Ahead of each aileron on a drone, the wing's hollow section has to be closed, and something must hold the hinges and the servo. Take the middle of the aileron's hinge line as zero. The part stands upright with its rear face 19 mm ahead of the hinge, between ribs about 1,168 mm apart. The wing's skins above and below are about 34 mm apart at the inner end and 32 at the outer, and are glued to it.

Four metal hinge plates, 2 mm thick with tongues 8 mm high, enter from behind at ±200 and ±577.3 mm along the hinge. One straight rod through all four must turn freely. The servo's frame is glued to the front face around the middle; its arm of 28 mm can push with 8 N m, or 286 N. We need 80 a year, for damp air and -20 to 50 °C.

This is a long flat strip with four slots, so it is laser-cut from 4 mm birch plywood. Plywood glues well to the skins and the servo frame, once the laser's char is sanded off its edges, and needs no tooling. But bare birch swells and rots in damp air, and interior glue lets its plies part. So it is exterior plywood with waterproof glue, and its faces, edges and slots are sealed with thin epoxy, sanded dull where they are glued. The char is filed out of the slots first, which makes room for the seal: a coat of 0.05 mm a side would otherwise take 0.1 mm of their play. Aluminium would be heavier and harder to bond.

It is 1,164 mm long, about 2 mm short of the ribs at each end. Its upper and lower edges follow the skins' curves less the glue line, so the skins hold it along its whole length. The servo's 286 N therefore reaches the skins close by, and the thin strip does not have to carry it to the ribs.

The slots are 4 mm wide for 2 mm hinge plates, and 8.3 high for 8 mm tongues. The sideways play lets each plate stand square to the straight rod before the glue sets. The 0.3 mm of play in height lets the four holes line up on it, yet keeps the hinge line level within 0.15 mm either way. One pattern serves both wings, turned round.

CAD program (CadQuery, mm):

```python
"""Aileron web, drawn flat: x runs outboard along the hinge from its middle, y up from the hinge's height.

On the right wing z = 0 is the front face and z = 4 the rear; on the left wing it is the other way round.
Exterior birch plywood with waterproof glue, sealed all over with thin epoxy; the slots' sizes hold after sealing.
"""

import math
import cadquery as cq

UPPER, LOWER = HALVES = (1, -1)
BOND = 0.15
LEAD_X, LEAD_SWEEP, TRAIL_X, TRAIL_SWEEP = 1222, 0.034, 1830, -0.068
WING_FOIL = (0.15, 0.02)  # thickness and camber: NACA 2415
SKIN = 0.75
EDGE = 1.8
AILERON = (14.5, 85, 1150)
AILERON_Y, AILERON_Z, AILERON_DROOP, AILERON_TANGS = 2370, 4.5, 3.1, (-577.3, -200, 200, 577.3)  # the outer plates clear the aileron's ends by 1.3 mm, so that it can grow with heat
TANG_T = 2
TANG_TONGUE = 8
WEB_X = -19
WEB_T = 4


def solve(function, low, high):
    """Where the function passes through zero."""
    rising = function(high) > function(low)
    for _ in range(36):
        middle = (low + high) / 2
        low, high = (low, middle) if (function(middle) > 0) == rising else (middle, high)
    return middle


def steps(start, end, count):
    return [start + (end - start) * k / count for k in range(count + 1)]


def inset(surface, station, u, wall, turn):
    """The point of the station's section that lies a wall's thickness under the surface; turn says which way is in."""
    point, e = surface(station, u), 1e-4
    along = surface(station, u + e) - surface(station, u - e)
    inward = turn * 1j * along / abs(along)
    slope = ((surface(station + e, u) - point) / inward).real / e
    return point + inward * wall * math.hypot(1, slope)


def naca(foil, half, u):
    """Height of a four-digit section of chord 1."""
    s = u * u
    camber = s * (0.8 - s) / 0.16 if s < 0.4 else (0.2 + 0.8 * s - s * s) / 0.36
    return foil[1] * camber + half * 5 * foil[0] * (0.2969 * u - 0.126 * s - 0.3516 * s ** 2 + 0.2843 * s ** 3 - 0.1036 * s ** 4)


def foil_surface(foil, half, plan):
    """plan(y) gives leading edge, trailing edge, and the chord that sets the heights."""
    def surface(y, u):
        lead, trail, chord = plan(y)
        return complex(lead + (trail - lead) * u * u, chord * naca(foil, half, u) + half * EDGE * u * u)

    return surface


def wing_plan(y):
    lead, trail = LEAD_X + LEAD_SWEEP * y, TRAIL_X + TRAIL_SWEEP * y
    return lead, trail, trail - lead


def on_foil(half, x, y, depth=0):
    """The point of the wing at x and y, a depth under the skin's outside."""
    surface = foil_surface(WING_FOIL, half, wing_plan)
    u = solve(lambda u: inset(surface, y, u, depth, -half).real - x, 0.3, 1.02)
    return cq.Vector(x, y, inset(surface, y, u, depth, -half).imag)


AILERON_SWEEP = math.degrees(math.atan(-TRAIL_SWEEP))


def aileron_hinge():
    """In the wing: y is the hinge, x points along the aileron."""
    x = wing_plan(AILERON_Y)[1] - AILERON[1] / math.cos(math.radians(AILERON_SWEEP))
    return cq.Plane(
        cq.Location((x, AILERON_Y, AILERON_Z))
        * cq.Location((0, 0, 0), (0, 0, 1), AILERON_SWEEP)
        * cq.Location((0, 0, 0), (0, 1, 0), AILERON_DROOP)
    )


hinge = aileron_hinge()
ends = (-AILERON[2] / 2 - 7, AILERON[2] / 2 + 7)

edges = []
for half in HALVES:
    edge = []
    for y in steps(*ends, 6):
        p = hinge.toWorldCoords((WEB_X, y, half * 14))
        edge.append((y, hinge.toLocalCoords(on_foil(half, p.x, p.y, SKIN + BOND)).z))
    edges.append(edge)
top, bottom = edges

slots = (
    cq.Workplane("XY")
    .pushPoints([(y, 0) for y in AILERON_TANGS])
    .rect(TANG_T + 2, TANG_TONGUE + 0.3)
    .extrude(WEB_T)
    .edges("|Z")
    .fillet(0.4)
)

result = (
    cq.Workplane("XY")
    .spline(top, parameters=list(range(len(top))))
    .lineTo(*bottom[-1])
    .spline(bottom[::-1], parameters=list(range(len(bottom))))
    .close()
    .extrude(WEB_T)
    .cut(slots)
)
```
